Each finger ring of a pair of grooming shears needs a soft lining that the user can change without tools. The ring's opening is an oval of 21 × 18 mm, 5.6 mm deep, with its edges rounded to 0.5 mm; the metal round it is 2.3 mm wide. A screw end lies flush in the opening's wall, and in one ring a glued pin also ends just inside a 2.5 mm hole, so the lining should cover both. Fingers press with 20 N at each cut and up to 100 N on a jam, and must keep as much of the opening as possible. The lining must not turn or slip out in use with wet hands, shampoo and disinfectant. With two in each pair of shears, 6,000 are needed a year.

The lining has to stay in by itself, so it is a soft TPE moulding with a lip on each side of the ring. It is folded, put into the opening and let go. The lips reach 1.1 mm over the metal and are 0.7 mm thick.

The groove between them is 5.6 mm wide, to match the ring. Its floor is 0.1 mm a side larger than the opening, so the insert sits in light compression; the oval keeps it from turning.

The wall is about 1 mm thick, which leaves a finger hole of 19 × 16 mm. A thicker wall would be softer but would cost width on the short axis, which is already tight. The bore's rims are rounded to 1 mm where the finger rolls over them. In the mould, two side splits form the groove and open first.

The model, in CadQuery:

```python
"""Ring insert."""

import cadquery as cq

PLATE = 3
FACE_STOCK = 0.2
BLADE_T = PLATE - FACE_STOCK
OVAL_A = 10.5
OVAL_B = 9
RING_WALL = 2.3
INSERT_WALL, LIP_W, LIP_T, LIP_R = 1, 1.1, 0.7, 0.6
INSERT_TIGHT = 0.1  # a side, in the ring's eye
RING_A, RING_B = OVAL_A + RING_WALL, OVAL_B + RING_WALL

insert = (
    cq.Workplane("XY")
    .ellipse(OVAL_A + LIP_W, OVAL_B + LIP_W)
    .ellipse(OVAL_A - INSERT_WALL, OVAL_B - INSERT_WALL)
    .extrude(BLADE_T + LIP_T, both=True)
)
insert = insert.faces("|Z").edges().sort(lambda e: e.Length())[:2].fillet(INSERT_WALL)
insert = insert.faces("|Z").edges().sort(lambda e: e.Length())[2:].fillet(LIP_R)

# the groove between the lips
groove = (
    cq.Workplane("XY")
    .ellipse(RING_A, RING_B)
    .ellipse(OVAL_A + INSERT_TIGHT, OVAL_B + INSERT_TIGHT)
    .extrude(BLADE_T, both=True)
)

result = insert.cut(groove)
```
